At each end of a carriage's travel, one bracket holds a rubber buffer and trips a limit switch.

Datum: x = 0 is the buffer's seat, positive towards the housing's end; y from the middle; z = 0 the underside of two beams, all in mm.
- Each beam has one M3 thread at x −15, y ±76.
- The buffer is 20 across and 20 long, with an M6 stud of 18; its axis lies at z −20, y 0, and it points to −x.
- Guide rails, 15 wide and 10 high, hang under the beams at y ±76 and end at x −35.
- An inductive switch of 8 mm rides on the carriage at y 0, facing up, its face at z −4.5. It needs metal 1.5 above it from x −36 outward.
- The housing's end wall is at x 34.
- The motor can push with 110 N at a stall.

Eighty brackets a year.

Buffer and switch flag sit on one part, so their order can't be lost in assembly. It is an angle of 3 mm 5052, laser cut and bent once.

The upper flange lies against both beams and is 172 wide. The lower one hangs 32 down and takes the buffer's stud. A stall of 110 N acts 20 below the beams and tips the angle about the start of its bend, 11 from the screws. That pulls with 110 × 20 / 11 = 200 N, or 100 N on each M3.

Between the rails the upper flange runs on as a tongue 36 wide to x −36, where its edge trips the switch. Its underside at z −3 gives the 1.5 gap. Beside the tongue the flange is cut back to x −22 and leaves the rail ends 13 mm free.

The part in CadQuery (millimetres):

```python
"""Stop bracket."""

import cadquery as cq

SIDES = (-1, 1)
CLEARANCE = {3: 3.4, 4: 4.5, 5: 5.5, 6: 6.6, 8: 9}  # ISO 273 medium


def pair(middle, apart):
    return (middle - apart / 2, middle + apart / 2)


X_STROKE = 1250
TRIP, OVERRUN = 2, 5  # past each end of a stroke to its limit switch and to its buffer
WIDTH = 560
MIDDLE = WIDTH / 2
BRACKET_T, BRACKET_R = 3, 4
BEAM_Y = pair(MIDDLE, 152)
BEAM_LOW = 150
GUIDE_PITCH = 40
BLOCK_H = 16
X_RAIL_L = 1400
DECK_T = 8
DECK = BEAM_LOW - BLOCK_H - DECK_T
EAR_U = 85
EAR_W = 36
X_SENSOR_U = 72
X_BUFFER = (20, 20, 6, 18)
X_STOP = X_STROKE / 2 + OVERRUN + EAR_U + X_BUFFER[1]
X_STOP_SCREW = X_RAIL_L / 2 + GUIDE_PITCH / 2

flag = X_STROKE / 2 + TRIP + X_SENSOR_U - X_STOP  # this edge trips the limit switch
half = MIDDLE - BEAM_Y[0] + 10

bracket = (
    cq.Workplane("XZ")
    .moveTo(BRACKET_T, -32)
    .lineTo(BRACKET_T, -BRACKET_R - BRACKET_T)
    .tangentArcPoint((-BRACKET_R, 0), relative=False)
    .lineTo(flag, 0)
    .lineTo(flag, -BRACKET_T)
    .lineTo(-BRACKET_R, -BRACKET_T)
    .tangentArcPoint((0, -BRACKET_R - BRACKET_T), relative=False)
    .lineTo(0, -32)
    .close()
    .extrude(half, both=True)
)

# room for the rails
bracket = bracket.cut(
    cq.Workplane("XY")
    .pushPoints([(flag, side * half) for side in SIDES])
    .box(28, 2 * half - EAR_W, 4 * BRACKET_T)
)

beam_holes = (
    cq.Workplane("XY", origin=(0, 0, -BRACKET_T))
    .pushPoints([(X_STOP_SCREW - X_STOP, y - MIDDLE) for y in BEAM_Y])
    .circle(CLEARANCE[3] / 2)
    .extrude(BRACKET_T)
)
buffer_hole = (
    cq.Workplane("YZ", origin=(0, 0, DECK + DECK_T / 2 - BEAM_LOW))
    .circle(CLEARANCE[X_BUFFER[2]] / 2)
    .extrude(BRACKET_T)
)

result = bracket.cut(beam_holes).cut(buffer_hole)
```
